Between a spray drone's front beam and its nose goes a wall that carries the sensor bracket and an electronics case and backs the rim of the nose shell. Taking the centre of the beam's front face as datum (the beam is 70 mm high), four M4 bolts pass through beam, wall and case at 126 mm to each side and 20 mm up and down, and four M4 screws hold the bracket's feet at 24 mm to each side, 116 mm up and 75 mm down; stays behind those screws take the sensors' pull back to the beam. The nose is 104 mm wide to each side at beam height and narrows to 56 mm at its top, 135 mm up, but its sides are open up to 42 mm above the datum; 2,000 a year, in wet and dirt.

The wall is mostly a spacer and a closure: the stays carry the bracket's load, so the sheet needn't resist bending by itself. A flat plate of 2.5 mm 5052 does it, cut by laser and anodised against fertiliser. At 2,000 a year a blanking tool has little to save on one flat piece.

The plate reaches from 91 mm below the datum to 134 mm above it. Above the nose's side openings its outline runs just inside the shell's outer face, so that the rim finds a backing there. At the beam's height two wings reach out to 134 mm, 8 mm past the through bolts, where the nose is open.

All eight holes are 4.5 mm for M4. That leaves 0.25 mm a side to line up beam, case and bracket. There are no bends and no threads; every nut sits on a neighbour.

CAD program (build123d, mm):

```python
"""Bulkhead. x runs across and y up, with the centre of the beam's front face at y = 615; z runs from that face toward the nose."""

import math
from functools import cache
from itertools import product as pairs
from build123d import *

SIDES = (1, -1)
ARM_Z = 615
BAY_BOLT_X, BAY_BOLT_Z = 126, 20
BULKHEAD_T, NOSE_WALL, NOSE_TOP, NOSE_BOTTOM = 2.5, 3, 750, 522
BRACKET_FLOOR = 526
BRACKET_SCREW_X = 24


def sin(angle):
    return math.sin(math.radians(angle))


def tan(angle):
    return math.tan(math.radians(angle))


def cut(shapes):
    add(shapes, mode=Mode.SUBTRACT)


def figure(points):
    """A face in XY through corners (x, y); (x, y, r) rounds one."""
    ends = []
    for before, corner, after in zip(points[-1:] + points[:-1], points, points[1:] + points[:1]):
        p, r = Vector(*corner[:2]), corner[2] if len(corner) > 2 else 0
        a, b = (Vector(*before[:2]) - p).normalized(), (Vector(*after[:2]) - p).normalized()
        half = a.get_angle(b) / 2
        ends.append((p + a * (r / tan(half)), p + (a + b).normalized() * (r / sin(half) - r), p + b * (r / tan(half))) if r else (p,))
    edges = []
    for this, following in zip(ends, ends[1:] + ends[:1]):
        edges += [Edge.make_three_point_arc(*this)] if len(this) > 1 else []
        edges += [Edge.make_line(this[-1], following[0])] if (this[-1] - following[0]).length > 1e-6 else []
    return Face(Wire(edges))


def both(points):
    """An outline from its half at +x."""
    return points + [(-p[0], *p[1:]) for p in points[::-1] if p[0]]


UP = (0, 0, 1)
BAY_BOLTS = [(i * BAY_BOLT_X, ARM_Z + j * BAY_BOLT_Z) for i, j in pairs(SIDES, SIDES)]


def plate(outline, holes, t, windows=()):
    with BuildPart() as flat:
        with BuildSketch():
            add(figure(outline))
            for x, y, d in holes:
                with Locations((x, y)):
                    Circle(d / 2, mode=Mode.SUBTRACT)
            for window in windows:
                cut(figure(window))
        extrude(amount=t, dir=UP)
    return flat.part


FOOT_Z = (BRACKET_FLOOR + 14, NOSE_TOP - NOSE_WALL - 16)
FOOT_SCREWS = [(i * BRACKET_SCREW_X, z) for i in SIDES for z in FOOT_Z]
BULKHEAD = both([(84, NOSE_BOTTOM + 2, 4), (99, 584, 4), (134, 584, 4), (134, 646, 4), (103, 650, 4), (96, 676, 20), (80, 702, 20), (62, 728, 20), (54, NOSE_TOP - 1, 4)])
BULKHEAD_HOLES = [(x, z, 4.5) for x, z in BAY_BOLTS + FOOT_SCREWS]


@cache
def make_bulkhead():
    return plate(BULKHEAD, BULKHEAD_HOLES, BULKHEAD_T)


result = make_bulkhead()
```
